Two linkages must run side by side from one small servo, on the same side of its axis.
- Provide two link points 5.5 mm apart, 12.7 mm out from the axis.
- On the line midway between them, provide a single row at 5, 7, 9, 11 and 13 mm from the axis. All links are 0.9 mm wire.
- Mount on a 24-tooth spline, 3.92 mm over the tips, 3.52 mm at the roots and 3.1 mm long, ending 3.3 mm above the servo's case.
- Use a 1.6 × 4 mm screw with a 3.04 mm head; the spline's pilot is 3.7 mm deep. Grip lightly without it.
- Stall torque is 0.118 N·m, which is 9 N at 13 mm.
- Clear a nub 0.7 mm high on the case, 5.5 mm from the axis.
- We need 200,000 a year at low cost, for damp air at −10 to 50 °C.

Two points abreast at the far end of a single row lead to a T. The stem tapers from 5.7 mm to 4.4 mm and runs into a round-ended head, 10 × 4 mm. The head leaves 1.75 mm beyond each outer hole and about 1.8 mm between those holes and the row's last one. The corners under the head are rounded to 0.5 mm.

With a 1.4 mm plate, 9 N acting 10.1 mm beyond the hub's edge gives about 13 MPa in the stem. Moulded acetal carries that easily and lets the wire turn freely in its 1 mm holes.

The 5.8 mm hub has a 2.5 mm deep socket. Three tight grooves hold the arm until the screw is in. The screw's head sits in a 3.6 mm recess over a 0.8 mm floor, so 3.2 mm of thread enters the spline and does not bottom.

The part in CadQuery (millimetres):

```python
"""T horn, drawn upside down: z runs along the servo's axis from the plate's outer face toward the case, and the socket opens upward."""

from math import atan2, cos, pi, radians, sin, tan
import cadquery as cq

LEAD_IN = 0.2
SPLINE_TEETH, SPLINE_D = 24, 3.92
SPLINE_ROOT_D = 3.52
HORN_T, HORN_HUB_D, HORN_HUB_H, HORN_DRAFT, HORN_BLEND_R = 1.4, 5.8, 4.0, 1, 0.5
SOCKET_L, SPLINE_PLAY, HORN_HEAD_ROOM_D, HORN_HEAD_ROOM_H = 2.5, 0.02, 3.6, 0.7
SPLINE_GRIP, GRIP_TEETH = 0.06, 3  # three grooves of each socket are so much tight, for a push fit of about 10 N
ROD_HOLE_D, HORN_SCREW_HOLE_D = 1.0, 1.9
ARM_HOLES = (5, 7, 9, 11, 13)
T_STEM = (13.0, 5.7, 4.4)
T_HEAD_L, T_HEAD_W, T_HEAD_AT, T_HOLE_SIDE = 10.0, 4.0, 12.7, 2.75


def polar(r, angle):
    return r * cos(radians(angle)), r * sin(radians(angle))


def serration(z, play=0.0, grip=0.0):
    """The 24-tooth, 3.92 mm servo spline; a socket has play, but grips at a few teeth."""
    step = 360 / SPLINE_TEETH
    tooth = [(SPLINE_ROOT_D, -0.42), (SPLINE_D, -0.1), (SPLINE_D, 0.1), (SPLINE_ROOT_D, 0.42)]
    fits = [play if k % (SPLINE_TEETH // GRIP_TEETH) else -grip for k in range(SPLINE_TEETH)]
    points = [polar((d + fit) / 2, (k + part) * step) for k, fit in enumerate(fits) for d, part in tooth]
    return cq.Workplane("XY", origin=(0, 0, z)).polyline(points).close()


def blended():
    """One outline, with its inside corners rounded."""
    length, root_w, tip_w = T_STEM
    top, bottom = -T_HEAD_AT + T_HEAD_W / 2, -T_HEAD_AT - T_HEAD_W / 2
    end_x = (T_HEAD_L - T_HEAD_W) / 2

    # the stem's side meets the head at corner_x; the blend starts and ends at reach from there
    lean = atan2((root_w - tip_w) / 2, length)
    corner_x = root_w / 2 + top * tan(lean)
    reach = HORN_BLEND_R / tan((pi / 2 - lean) / 2)
    side_x, side_y = corner_x + reach * sin(lean), top + reach * cos(lean)
    foot_x = corner_x + reach

    return (
        cq.Workplane("XY")
        .moveTo(-root_w / 2, 0)
        .lineTo(root_w / 2, 0)
        .lineTo(side_x, side_y)
        .tangentArcPoint((foot_x, top), relative=False)
        .lineTo(end_x, top)
        .threePointArc((T_HEAD_L / 2, -T_HEAD_AT), (end_x, bottom))
        .lineTo(-end_x, bottom)
        .threePointArc((-T_HEAD_L / 2, -T_HEAD_AT), (-end_x, top))
        .lineTo(-foot_x, top)
        .tangentArcPoint((-side_x, side_y), relative=False)
        .close()
    )


def horn(plate, holes):
    """A flat plate with rod holes, under a hub that takes the 24-tooth, 3.92 mm spline."""
    hub = (
        cq.Workplane("XY")
        .circle(HORN_HUB_D / 2)
        .extrude(HORN_HUB_H, taper=HORN_DRAFT)
        .edges(">Z")
        .fillet(LEAD_IN)
    )
    socket = serration(HORN_HUB_H, SPLINE_PLAY, SPLINE_GRIP).extrude(-SOCKET_L)
    lead_in = cq.Solid.makeCone(
        SPLINE_ROOT_D / 2 - 0.1,
        SPLINE_D / 2 + 0.1,
        2 * LEAD_IN,
        pnt=cq.Vector(0, 0, HORN_HUB_H - 2 * LEAD_IN),
    )
    return (
        plate.extrude(HORN_T, taper=HORN_DRAFT)
        .union(hub)
        .cut(socket)
        .cut(cq.Workplane(obj=lead_in))
        .faces("<Z")
        .workplane(origin=(0, 0, 0))
        .cboreHole(HORN_SCREW_HOLE_D, HORN_HEAD_ROOM_D, HORN_HEAD_ROOM_H)
        .copyWorkplane(cq.Workplane("XY", origin=(0, 0, HORN_T)))
        .pushPoints(holes)
        .hole(ROD_HOLE_D)
    )


result = horn(blended(), [(0, -r) for r in ARM_HOLES] + [(side * T_HOLE_SIDE, -T_HEAD_AT) for side in (1, -1)])
```
